We need the plate that carries a six-strut positioning platform on a test table. The table has a 1 inch grid and takes 3/8 inch cap screws, whose heads must lie below the surface. Datum: plate centre, top face.

The platform's base frame stands on top. It is held by M4 screws at x ±122.5, y -85 and 80, and located by 3 mm pins at (-11.5, -84) and (111, 18), which go 6 mm deep. A socket bracket is held by M3 screws at (-62, 142) and (-87, 142). Leave further holes of the table's screw size, inside the frame and round it, for gauge posts.

The platform and its load weigh 6.4 kg, and the table may be turned to any attitude. Stay within 400 x 400 mm and 6 kg. Three a year.

The bracket screws at y = 142 and the table grid set the size: a 305 mm square leaves 10.5 mm beyond the bracket screws. The end holes of two opposite rows, at x ±139.7 and y ±101.6, are 11 x 8 inches apart, so they meet the grid.

A 3/8 inch head is 9.5 mm high. The counterbores are 15 wide and 11 deep, which sinks it by 1.5 and leaves 9 mm under it in a 20 mm plate. All 24 holes are alike, so one set of tools cuts them.

I mill it from 6061 tooling plate, which comes flat, in one set-up from above. The mass is about 4.8 kg. The load of 63 N is small for this section. The M4 and M3 threads are 10 deep. The pin holes are 2.98 for a press fit, and 1 mm deeper than the pins go. The corners are cut off by 10 mm and the upper edges broken. A shallow line is scribed along the right edge.

The part in CadQuery (millimetres):

```python
"""Fixture plate."""

import cadquery as cq

SIDES = (1, -1)
PITCH = {1.6: 0.35, 2: 0.4, 2.5: 0.45, 3: 0.5, 4: 0.7, 6: 1}
PIN_PRESS = -0.02
FIXTURE_W, FIXTURE_T, FIXTURE_CORNER, FIXTURE_Y, FIXTURE_EDGE = 305, 20, 10, -4, 0.5
BOLT_D, BOLT_BORE, BOLT_SINK = 10, 15, 11  # for 3/8 inch cap screws of a test table
BOLT_ROW, BOLT_FAR, BOLT_NEAR, BOLT_MID = 139.7, 101.6, 28.5, 69  # the far holes of two opposite rows, 11 x 8 inches apart, fit a table with a 1 inch grid
BOLTS = [*[(BOLT_ROW, side * y) for y in (BOLT_NEAR, BOLT_FAR) for side in SIDES], (BOLT_MID, 0), (BOLT_NEAR, 0)]  # one quarter of the pattern
SCRIBE_X, SCRIBE_L, SCRIBE_DEPTH = 145, 240, 0.3  # a V-line along the right edge
EAR_X = 122.5
EAR_Y = (-89, 76)
BASE_DOWELS = [(-11.5, -88), (111, 14)]
BASE_DOWEL_D = 3
BRACKET_AT = (-81, 126)
BRACKET_SCREWS = [(-19, -12), (6, -12)]
EARS = [(side * EAR_X, y) for side in SIDES for y in EAR_Y]
BOLT_HOLES = [spot for x, y in BOLTS for spot in ((x, y), (-y, x), (-x, -y), (y, -x))]


def core_depth(d, depth):
    """How deep the tap drill goes for a blind thread."""
    return depth + 2 * PITCH[d]


def tapped(part, spots, d, depth):
    """Blind threads at the given places, with the tap drill's run-out."""
    return part.pushPoints(spots).cboreHole(d - PITCH[d], d, depth, core_depth(d, depth))


FIXTURE_EARS = [(x, y - FIXTURE_Y) for x, y in EARS]
FIXTURE_DOWELS = [(x, y - FIXTURE_Y) for x, y in BASE_DOWELS]
FIXTURE_BRACKET = [(BRACKET_AT[0] - x, BRACKET_AT[1] - y - FIXTURE_Y) for x, y in BRACKET_SCREWS]
FIXTURE_THREAD, DOWEL_SINK = 10, 6

plate = (
    cq.Workplane("XY")
    .rect(FIXTURE_W, FIXTURE_W)
    .extrude(-FIXTURE_T)
    .edges("|Z")
    .chamfer(FIXTURE_CORNER)
    .faces(">Z")
    .edges()
    .chamfer(FIXTURE_EDGE)
)
plate = plate.pushPoints(BOLT_HOLES).cboreHole(BOLT_D, BOLT_BORE, BOLT_SINK)
plate = plate.faces(">Z").edges("%CIRCLE").chamfer(FIXTURE_EDGE)

scribe = (
    cq.Workplane("XZ")
    .polyline([(SCRIBE_X - SCRIBE_DEPTH, 0), (SCRIBE_X, -SCRIBE_DEPTH), (SCRIBE_X + SCRIBE_DEPTH, 0)])
    .close()
    .extrude(SCRIBE_L / 2, both=True)
)
plate = plate.cut(scribe)

plate = tapped(plate, FIXTURE_EARS, 4, FIXTURE_THREAD)
plate = tapped(plate, FIXTURE_BRACKET, 3, FIXTURE_THREAD)
plate = plate.pushPoints(FIXTURE_DOWELS).hole(BASE_DOWEL_D + PIN_PRESS, DOWEL_SINK + 1)

result = plate
```
